We have a stack of slipping cord drums on one shaft, and each drum needs a steel face beside it that always turns with the shaft. This part is that face.

The shaft is 5 mm in diameter with two flats, 4.2 mm apart. On either side of the part lies a dry friction washer, 11 mm outside and 5.1 mm inside, or on one side a disc spring of 10 mm. The stack is pressed together with 46 N, and the part must be free to slide along the shaft so that the pressure reaches every drum. It carries 0.13 N m, or 0.15 N m with a high lining. A guard with an 11.4 mm bore surrounds it. Length on the shaft is scarce.

Quantity: 800 a year, four per product.

A flat ring with a shaped hole is a sheet part. It is laser-cut from 0.6 mm stainless 304, which needs no coating against a dry lining and takes little of the shaft's length.

The outside is 11 mm, so the washers bear on their full width, and 0.2 mm remains to the guard.

The hole copies the shaft with 0.1 mm of play: 5.1 mm round, 4.3 mm across the flats. That lets the plate slide and pass the spring force on. The shaft's flats are 2.7 mm wide, but once the play is taken up their corners touch the hole's flats 2.55 mm apart, so at 0.15 N m they press with about 150 N mm / 2.55 mm = 59 N each.

Tumbling after cutting matters, since a burr on either face would scrape the lining and change the pull at which the drum slips.

The model, in FreeCAD:

```python
"""Slip plate."""

import FreeCAD as App
import Part
from FreeCAD import Vector

SPOOL_D = 5
SPOOL_FLATS = 4.2
FLANGE_D = 11
SLIP_PLATE_T = 0.6
SLIP_PLATE_PLAY = 0.1

width = SPOOL_FLATS + SLIP_PLATE_PLAY
key = Part.makeCylinder((SPOOL_D + SLIP_PLATE_PLAY) / 2, SLIP_PLATE_T)
key = key.common(
    Part.makeBox(width, FLANGE_D, SLIP_PLATE_T, Vector(-width / 2, -FLANGE_D / 2, 0))
)
plate = Part.makeCylinder(FLANGE_D / 2, SLIP_PLATE_T)
plate = plate.cut(key)

result = plate
Part.show(result)
```
